To change a tool on our vertical milling head, the operator opens a cap on top and puts a socket on the drawbar beneath. Please design the cap. Depths count from the top cover's upper face, on the spindle's axis.

- Cover: recess 92 across and 2 deep, then an M80x1.5 thread down to 12.
- The drawbar's end turns at up to 1,500 rpm, 13 deep, and must not be touched.
- The drawbar has a 24 mm hexagon. The same socket should open the cap.
- Sliding splines, 53 to 60 across, lie under the cap and need a few drops of oil without opening it. The oiler is a press-in ball type, 6 across and 7 long.
- A grease cup, 16 across, stands 58 from the axis.
- Chips and coolant must stay out.
- It is opened at every tool change; 60 are needed a year.

This cap is unscrewed at every tool change, so its thread and hexagon have to last. It is turned from C45, the hexagon is milled and the whole is blackened.

The threaded end is 9 long under a flange 90 across and 3 thick. The flange seats on the floor of the 92 recess, and a relief behind the thread lets it come down flat. The cap's underside then lies 11 deep, 2 mm clear of the turning drawbar. The grease cup is 5 mm from the flange's edge.

A hexagon 24 across flats and 7 high stands in the middle, so one socket works cap and drawbar.

The plate is solid, which keeps chips out of the splines. Its only opening is a reamed 6 mm hole for the ball oiler, 27 from the axis. There the oil drips onto the splines, which lie 26.5 to 30 from the axis. The plate is 12 thick at that point and holds the oiler's full 7 mm.

CAD program (FreeCAD, mm):

```python
"""Spindle cap. Guards the drawbar and keeps dirt out of the splines; it takes the drawbar's socket.
The origin lies on the flange's underside, 2 below the top cover's upper face; z points up."""

import math

import FreeCAD as App
import Part
from FreeCAD import Vector

LID_D, LID_T, LID_HEX_H = 90, 3, 7  # the spindle's cap
LID_THREAD, LID_L = (80, 1.5), 9
OILER_D = 6
OILER_R = 27
DRAWBAR_HEAD_D = 28
DRAWBAR_AF = 24


def outline(*corners):
    """A closed outline. A third number rounds that corner, or chamfers it if negative."""
    # in the YZ plane, so that the seam of the turned piece meets a flat of the hexagon, not a corner
    points = [Vector(0, corner[0], corner[1]) for corner in corners]
    edges = []
    ends = []
    for i, point in enumerate(points):
        size = corners[i][2] if len(corners[i]) == 3 else 0
        back = (points[i - 1] - point).normalize()
        ahead = (points[(i + 1) % len(points)] - point).normalize()
        if size > 0:
            half = back.getAngle(ahead) / 2
            setback = size / math.tan(half)
            middle = point + (back + ahead).normalize() * (size / math.sin(half) - size)
        else:
            setback = -size
        start, end = point + back * setback, point + ahead * setback
        if size > 0:
            edges.append(Part.Arc(start, middle, end).toShape())
        elif size < 0:
            edges.append(Part.LineSegment(start, end).toShape())
        ends.append((start, end))
    for i in range(len(ends)):
        edges.append(Part.LineSegment(ends[i - 1][1], ends[i][0]).toShape())
    return Part.Face(Part.Wire(Part.sortEdges(edges)[0]))


def turned(*corners):
    """Half the section of a round piece, as (diameter, height)."""
    return outline(*[(d / 2, z, *edge) for d, z, *edge in corners])


def plug_thread(size, length):
    """The corners, from below, of a fine thread that hangs from a flange at z = 0, with its relief."""
    d, pitch = size
    return (d, -length, -1), (d, -2.5 * pitch), (d - 1.5 * pitch, -1.5 * pitch), (d - 1.5 * pitch, 0, 0.8)


def milled_hexagon(part, flats, z, height):
    radius = flats / 2 / math.cos(math.radians(30))
    corners = [
        Vector(radius * math.cos(math.radians(a)), radius * math.sin(math.radians(a)), z)
        for a in range(0, 360, 60)
    ]
    hexagon = Part.Face(Part.makePolygon(corners + corners[:1])).extrude(Vector(0, 0, height))
    waste = Part.makeCylinder(flats, height, Vector(0, 0, z)).cut(hexagon)
    return part.cut(waste).removeSplitter()


def spindle_cap_blank():
    top = LID_T + LID_HEX_H
    section = turned(
        (0, -LID_L),
        *plug_thread(LID_THREAD, LID_L),
        (LID_D, 0),
        (LID_D, LID_T, -1),
        (DRAWBAR_HEAD_D, LID_T),
        (DRAWBAR_HEAD_D, top, -1.5),
        (0, top),
    )
    return section.revolve(Vector(0, 0, 0), Vector(0, 0, 1), 360)


cap = milled_hexagon(spindle_cap_blank(), DRAWBAR_AF, LID_T, LID_HEX_H)
cap = cap.cut(Part.makeCylinder(OILER_D / 2, LID_L + LID_T, Vector(OILER_R, 0, -LID_L)))

result = cap
Part.show(result)
```
